- Lines up the two halves of a robot's forearm skin while they are bonded, and holds the skin centred on the steel tube inside, just above the elbow.
- Datum: x = 0 is the skin's seam plane; y = 0 the upper arm's axis, ahead negative; z = 0 the forearm's axis.
- Skin: 3 mm ABS. Half depth at the seam: 40 at z = 85, 38 at y = −68, 32 at −115, 23 at −180, 25 from −225 to −297, then a rounded tip to −323. The middle of this depth lies at y = 0 at z = 85, at z = 16 at y = −68, at z = 8 at −115, and at z = 0 from −180 on.
- Tube: 25 mm; straight and upright above z = 60, then bent forwards at 60 mm radius.
- Another strip begins at z = 86.
- Foam at y = −184 fills the space to the tube.
- Metal spacers stand in the palm, from 12 mm each side of the seam.
- Load: a guest's grip on the skin.
- One form must fit left and right arms; 600 a year.

The seam runs round the whole forearm, so the strip is a closed loop under it: down the elbow, along the underside, round the fingertips and back. It is printed in PETG, since a loop of this shape would otherwise need a mould.

It is 18 mm wide, which gives each half of the skin 9 mm to bond to and clears the palm's spacers by 3 mm. It is 2 mm thick and lies 0.1 mm under the wall, for glue.

A saddle bridges the loop from z = 70 to 85, where the tube is straight. Its 12.6 mm radius leaves 0.1 mm for glue, with 4 mm of wall at its closed side. It is open on one side, so the strip slides onto the tube sideways. The loop is printed on its edge with the saddle arching up. The arch ends in 45° slopes and a short flat, so it prints without supports. Where slopes and flat meet, the wall is down to 3 mm.

The model, in build123d:

```python
"""Forearm strip. The same in both arms. Here z = 0 is the floor; the forearm's axis lies at z = 900."""

import math
from functools import cache
from build123d import *

WALL = 3
GLUE = 0.1
FAR = 2000
SIDES = (1, -1)  # left, right
ARM_ROWS = [(0, 1212, 0, 38, 95, 50, 2.7), (0, 1160, 0, 38, 62, 48, 2.4), (0, 1085, 0, 37, 37, 43, 2.1), (0, 985, 0, 36, 36, 40, 2), (-5, 958, 22, 36, 36, 40, 2),
            (-19, 936, 45, 36, 36, 40, 2), (-41, 922, 68, 36, 36, 39, 2), (-68, 916, 90, 36, 36, 38, 2), (-115, 908, 90, 34, 34, 32, 2), (-155, 902, 90, 31, 31, 25, 2.1),
            (-180, 900, 90, 30, 30, 23, 2.3), (-225, 900, 90, 37, 37, 25, 2.6), (-297, 900, 90, 38, 38, 25, 2.6)]
SHOULDER_DOME = 51
FINGER_DOME = 26
ARM_DRAFT = 4
ARM_STRIP_W = 18
ARM_STRIP_T = 2
ARM_STRIP_Z = 985
SADDLE_H = 15
SADDLE_WALL = 4
TUBE_D = 25


def sin(degrees):
    return math.sin(math.radians(degrees))


def cos(degrees):
    return math.cos(math.radians(degrees))


def room(x=(-FAR, FAR), y=(-FAR, FAR), z=(-FAR, FAR)):
    return Solid.make_box(x[1] - x[0], y[1] - y[0], z[1] - z[0], Plane(origin=(x[0], y[0], z[0])))


def eased(rows, step):
    """Rows at even steps, on curves that pass through the given ones and never overshoot them."""
    gaps = [max(abs(v - u) for u, v in zip(a, b)) for a, b in zip(rows, rows[1:])]
    rates = [[(v - u) / h for u, v in zip(a, b)] for a, b, h in zip(rows, rows[1:], gaps)]
    slopes = [rates[0], *([2 * p * q / (p + q) if p * q > 0 else 0 for p, q in zip(a, b)] for a, b in zip(rates, rates[1:])), rates[-1]]
    out, count = [], round(sum(gaps) / step)
    for i in range(count + 1):
        s, k = i * sum(gaps) / count, 0
        while k < len(gaps) - 1 and s > gaps[k]:
            s, k = s - gaps[k], k + 1
        t, h = s / gaps[k], gaps[k]
        out.append([(1 + 2 * t) * (1 - t) ** 2 * a + t * (1 - t) ** 2 * h * p + t * t * (3 - 2 * t) * b + t * t * (t - 1) * h * q
                    for a, b, p, q in zip(rows[k], rows[k + 1], slopes[k], slopes[k + 1])])
    return out


def section(x, y, z, tilt, left, right, ahead, behind, fullness, count=32, draft=(0, 0)):
    """Points round one rounded section, which is widest on its own axes. draft: of the sides, and of front and back."""
    points = []
    for k in range(count):
        angle = 45 + 360 * k / count
        r = (abs(cos(angle)) ** fullness + abs(sin(angle)) ** fullness) ** (-1 / fullness)
        u, v = r * cos(angle), r * sin(angle)
        across = u * (left + right) / 2 + u * u * (left - right) / 2
        deep = v * (behind + ahead) / 2 + v * v * (behind - ahead) / 2
        across, deep = across - u * abs(deep) * sin(draft[0]), deep - v * abs(across) * sin(draft[1])
        points.append(Vector(x + across, y + deep * cos(tilt), z - deep * sin(tilt)))
    return points


def skin(sections, inset=0):
    """A smooth solid through rising sections, its surface moved inward by inset."""
    last, wires = len(sections) - 1, []
    for i, ring in enumerate(sections):
        below, above, n = sections[max(i - 1, 0)], sections[min(i + 1, last)], len(ring)
        points = [p - (ring[(k + 1) % n] - ring[k - 1]).cross(above[k] - below[k]).normalized() * inset for k, p in enumerate(ring)]
        if i in (0, last):
            axis, middle = (ring[n // 4] - ring[0]).cross(ring[n // 2] - ring[0]).normalized(), sum(points, Vector()) / n
            points = [p - axis * (p - middle).dot(axis) for p in points]
        wires.append(Wire(Edge.make_spline(points, periodic=True, parameters=list(range(n + 1)))))
    return Solid.make_loft(wires)


@cache
def arm_body(inset):
    """The left arm with its hand, about its parting plane x = 0."""
    def dome(row, dy, dz):
        y, z, tilt, outward, inward, deep, n = row
        return [(y + dy * sin(a), z + dz * sin(a), tilt, outward * cos(a), inward * cos(a), deep * cos(a), n) for a in (20, 40, 60, 80)]

    rows = dome(ARM_ROWS[0], 0, SHOULDER_DOME)[::-1] + ARM_ROWS + dome(ARM_ROWS[-1], -FINGER_DOME, 0)
    return skin([section(0, y, z, tilt, outward, inward, deep, deep, n, draft=(0, ARM_DRAFT)) for y, z, tilt, outward, inward, deep, n in eased(rows[::-1], 13)], inset)


@cache
def arm_strip(zs, saddles):  # lies under the arm's seam, and lines up both halves; its saddles are bonded to the tube
    radius = TUBE_D / 2 + GLUE
    roof = [(radius * cos(45), radius * sin(45)), (radius, radius * math.tan(math.pi / 8))]  # prints without support
    with BuildPart() as part:
        add(room(x=(-ARM_STRIP_W / 2, ARM_STRIP_W / 2), z=zs))
        add(arm_body(WALL + GLUE + ARM_STRIP_T), mode=Mode.SUBTRACT)
        with BuildSketch(*[Plane.XY.offset(z) for z in saddles]):
            Rectangle(ARM_STRIP_W, FAR)
            Circle(radius + SADDLE_WALL)
            with Locations((-ARM_STRIP_W / 2, 0)):
                Rectangle(FAR, FAR, align=(Align.MAX, Align.CENTER), mode=Mode.SUBTRACT)
            SlotCenterPoint((-radius, 0), (0, 0), 2 * radius, mode=Mode.SUBTRACT)
            Polygon((0, 0), *[(x, s * y) for s in SIDES[::-1] for x, y in roof[::-s]], align=None, mode=Mode.SUBTRACT)
        extrude(amount=SADDLE_H)
        add(arm_body(WALL + GLUE), mode=Mode.INTERSECT)
    return part.part


result = arm_strip((0, ARM_STRIP_Z), (ARM_STRIP_Z - SADDLE_H,))
```
